A leg brace slides up and down behind a patient's shin on two rollers. We need the rear track that keeps them from leaving the support plate.

Take the plate's flat rear face as zero, measure heights from the ankle axis, and widths from the middle. The plate is 2 mm steel, 132 mm wide, with its top at 224 mm. A 15 mm slot, open at the top, runs down its middle to 138 mm.

The rollers are 13 mm in diameter and share a pin 36 mm long. Each covers 6.4 to 15.4 mm from the middle. Their centre travels from 166 to 213 mm high, and they must enter from above. They should roll on either face without rattling.

Worst load: 256 N straight back, shared by both rollers, anywhere on the travel. Indoor use, 2,000 a year.

The track must resist a push away from the plate and also tie the two halves of the slotted plate together. A U folded from 3 mm S235 and welded on by its legs does both. Laser cutting and two bends suit such a plain shape.

Its inner face stands 13.5 mm behind the plate, so the 13 mm rollers have 0.5 mm of play. The legs are 72 mm apart over the outside, clear of the pin's ends. It runs from 156 to 222 mm high; the rollers' rims need 159.5 to 219.5. The top stays open for them to enter.

Each roller presses with 128 N, 23.6 mm from the middle of a leg: 3,020 N·mm. At either end of the travel I count 25 mm of height as carrying, so the stress is 3,020 / (25 × 3² / 6) = 80 MPa, about a third of the steel's yield.

The part in CadQuery (millimetres):

```python
"""Calf guide. Welded to the support plate's rear face, where it bridges the slot. The rollers go in at its open top.
The origin lies on the ankle axis, midway across, with X forward and Z up along the plate; the plate's rear face is at x = -30."""

import cadquery as cq

LEVER_SHEET = 3
CRADLE_BACK = -30
ROLLER_D = 13
ROLLER_PLAY = 0.5
GUIDE_PIN_AT = (CRADLE_BACK - ROLLER_PLAY - ROLLER_D / 2, 170)  # x and z of the rollers' pin, at one place on its travel
GUIDE_FROM = 156
GUIDE_TO = 222
GUIDE_Y = 36

bend, floor, leg = 1.5 * LEVER_SHEET, GUIDE_PIN_AT[0] - ROLLER_D / 2 - LEVER_SHEET / 2, GUIDE_Y - LEVER_SHEET / 2


def block(grow):
    """Block with rounded rear edges, its rear and sides set out by grow from the middle of the sheet."""
    return (
        cq.Workplane("XY", origin=(floor - grow, 0, GUIDE_FROM))
        .box(CRADLE_BACK - floor + grow, 2 * (leg + grow), GUIDE_TO - GUIDE_FROM, centered=(False, True, False))
        .edges("|Z and <X")
        .fillet(bend + grow)
    )


guide = block(LEVER_SHEET / 2).cut(block(-LEVER_SHEET / 2))

result = guide
```
